The front of our wire feeder is open and needs a cover. Take the nip of the two rollers as zero.

The feeder body's flat front face is 57 mm wide and runs from 23 mm below to 46 mm above the nip. Two M3 threads, 8 mm deep, are 24.5 mm left and right at a height of 42 mm. Behind the face, a 12 mm roller and a 13 mm bearing stand side by side and touch at zero. The solder wire runs straight down between them, 12 mm behind the face, and is bare from 5 mm above to 5 mm below the nip.

Operators want to see whether the wire is feeding or slipping without taking anything off. They do take the cover off to clear a jam, with a hex key. Flux dust, no real load. There are left-hand and right-hand feeders, 800 covers a year in all.

Seeing the wire matters most, so the cover has a window of 30 x 13 mm centred on the nip. Seen straight on, it shows all 10 mm of bare wire and the roller beside it. The wire lies 15 mm behind the plate's front, so from 20 degrees above 6 mm of it can still be seen. It is an open hole, so some dust gets in; a pane would soon be coated with flux.

The plate is 57 mm wide like the body, and runs from its lower edge to 2 mm above its top. It is symmetrical about the wire, so one part fits both hands of feeder.

Only the two threads at the top hold it. With no load on it, a flat plate of 3 mm 6061 stays against the face over the 65 mm below them. The thickness also takes a full M3 countersink, 1.7 mm deep, with 1.3 mm left under it, so the front is smooth.

It is laser-cut and then countersunk; there is nothing to mill.

The model, in CadQuery:

```python
"""Feeder cover, lying on its back: the nip is at x = y = 0, y is the height, and z = 0 lies on the feeder body's face."""

import cadquery as cq

CLEARANCE = {3: 3.4, 4: 4.5, 5: 5.5, 6: 6.6, 8: 9}
SUNK_HEAD = 2.24  # ISO 10642 head, in diameters
FEEDER_HALF = 28.5
FEEDER_LOW = -23
FEEDER_HIGH = 46
FEEDER_COVER_T = 3
FEEDER_SCREW_X, FEEDER_SCREW_Z = 24.5, 42


def window(x0, x1, y0, y1, radius):
    """A plate of the cover's thickness between these sides, with rounded corners."""
    return (
        cq.Workplane("XY", origin=(x0, y0, 0))
        .box(x1 - x0, y1 - y0, FEEDER_COVER_T, centered=False)
        .edges("|Z")
        .fillet(radius)
    )


FEEDER_SCREWS = [(k * FEEDER_SCREW_X, FEEDER_SCREW_Z) for k in (-1, 1)]


def make_feeder_cover():
    m = 3
    return (
        window(-FEEDER_HALF, FEEDER_HALF, FEEDER_LOW, FEEDER_HIGH + 2, 1)
        .cut(window(-15, 15, -6.5, 6.5, 2))
        .faces(">Z")
        .workplane(origin=(0, 0, 0))
        .pushPoints(FEEDER_SCREWS)
        .cskHole(CLEARANCE[m], SUNK_HEAD * m + 0.04, 90)
    )


result = make_feeder_cover()
```
